- Moving plate of a servo motor's holding brake: springs push it on a lined disc, an electromagnet pulls it back.
- Datum: the magnet's pole face. A fixed plate stands 9.25 mm from it, and the lined disc between takes 4.2.
- The gap to the poles must be 0.25 mm when new, and may wear to 0.4.
- Poles: rings of 25 to 46 mm and 66 to 80 mm diameter. The magnet must pull 500 N across 0.4 mm.
- Six springs, 6 mm in diameter, push with 77 N each on a 37.5 mm circle, out of 6.4 mm pockets in the inner pole.
- Lining on the far face: 52 to 65 mm diameter, passing on 5.4 N m.
- Three fixed spacers, 6.4 mm in diameter, on a 72.6 mm circle at 30°, 150° and 270°, may guide it.
- A 28.8 mm hub turns inside; the room is 82 mm across.
- 6,000 a year.

The thickness follows from the stack: 9.25 - 4.2 - 0.25 = 4.8 mm. It also has to carry the magnet's flux. Over the inner pole, at a radius of 23 mm, the section is 2π × 23 × 4.8 = 694 mm². 500 N of pull needs about 0.87 mWb there, or 1.3 T, which soft S235 carries without saturating.

The 80 mm rim covers the outer pole. The 30 mm bore clears the hub by 0.6 mm and still leaves metal under every spring.

Three notches in the rim, 6.6 mm wide, slide on the spacers with 0.2 mm of play and take the torque: 5.4 / (3 × 0.0363) = 50 N each. They end 0.5 mm outside the lining, so the friction track is unbroken.

Bore and notched rim are blanked in one stroke. Both faces are then ground, because any error in thickness goes straight into the air gap.

CAD program (FreeCAD, mm):

```python
"""Brake armature. z = 0 is its face towards the poles, 0.25 mm from the magnet's pole face when new and braking; the lining's side is at z = 4.8."""

import math
import FreeCAD as App
import Part
from FreeCAD import Vector

BRAKE_D = 80
BRAKE_PCD = 72.6
BRAKE_ANGLES = (30, 150, 270)
ARMATURE_T = 4.8
ARMATURE_BORE = 30
SPACER_OD = 6.4
SPACER_PLAY = 0.2
CORNER_R = 1


def polar(radius, angle, across=0):
    """Point at a radius along the direction of angle, then across to its left."""
    c, s = math.cos(math.radians(angle)), math.sin(math.radians(angle))
    return Vector(radius * c - across * s, radius * s + across * c, 0)


rim = BRAKE_D / 2
seat = BRAKE_PCD / 2
half = (SPACER_OD + SPACER_PLAY) / 2

# centre of the rounding between a notch's side and the rim
corner_y = half + CORNER_R
corner_x = math.sqrt((rim - CORNER_R) ** 2 - corner_y ** 2)
k = rim / (rim - CORNER_R)  # from that centre out to the rim

edges = []
for angle in BRAKE_ANGLES:  # notches that slide on the spacers and take the torque
    p1 = polar(corner_x * k, angle, -corner_y * k)
    p2 = polar(corner_x, angle, -half)
    p3 = polar(seat, angle, -half)
    p4 = polar(seat, angle, half)
    p5 = polar(corner_x, angle, half)
    p6 = polar(corner_x * k, angle, corner_y * k)
    p7 = polar(corner_x * k, angle + 120, -corner_y * k)  # start of the next notch
    edges += [
        Part.Arc(p1, polar(corner_x + CORNER_R, angle, -corner_y), p2).toShape(),
        Part.LineSegment(p2, p3).toShape(),
        Part.Arc(p3, polar(seat - half, angle), p4).toShape(),
        Part.LineSegment(p4, p5).toShape(),
        Part.Arc(p5, polar(corner_x + CORNER_R, angle, corner_y), p6).toShape(),
        Part.Arc(p6, polar(rim, angle + 60), p7).toShape(),
    ]

plate = Part.Face(Part.Wire(edges))
armature = plate.extrude(Vector(0, 0, ARMATURE_T))
armature = armature.cut(Part.makeCylinder(ARMATURE_BORE / 2, ARMATURE_T))

result = armature
Part.show(result)
```
